The round aluminium case of a small dial indicator is open at the rear and needs closing against dust. The case is 52 mm across with a 40 mm bore, and it is screwed to a flat steel frame that has a 34 mm opening behind the works. The cover goes between the two.

Four M2 countersunk screws, 8 mm long, come through the 2.5 mm frame into the case. They sit on a 22 mm radius at 30°, 150°, 210° and 330°, and want at least 4 mm of thread in the case. Inside, the nearest screw heads end 0.4 mm short of the case's rear face. A finger may press on the cover through the opening with 10 N. The surroundings are oily. We build 2,000 indicators a year.

A flat disc is enough here. Its outside matches the 52 mm case, so no edge stands proud.

Thickness is a trade between stiffness and screw length. At 1 mm, the 8 mm screws still have 4.5 mm left for the case. Supported round the case's 40 mm bore, a 1 mm aluminium disc moves about 0.03 mm under 10 N, far less than the 0.4 mm to the screw heads inside.

The four holes are 2.4 mm, so they never fight the frame and case over the position of the screws.

The disc is laser-cut from 5052 sheet, tumbled to take off the burr, and anodised black against oily hands. It has no gasket: it keeps dust out, but it is not a seal against liquid.

The part in FreeCAD (millimetres):

```python
"""Back."""

import FreeCAD as App
import Part
from FreeCAD import Vector
from math import cos, radians, sin

M2_CLEAR = 2.2
CASE_D = 52
BACK_T = 1
SCREW_R = 22


def polar(radius, angle):
    a = radians(angle)
    return radius * cos(a), radius * sin(a)


CASE_SCREWS = [polar(SCREW_R, a) for a in (30, 150, 210, 330)]

back = Part.makeCylinder(CASE_D / 2, BACK_T)
for x, y in CASE_SCREWS:
    back = back.cut(Part.makeCylinder(M2_CLEAR / 2 + 0.1, BACK_T, Vector(x, y, 0)))

result = back
Part.show(result)
```
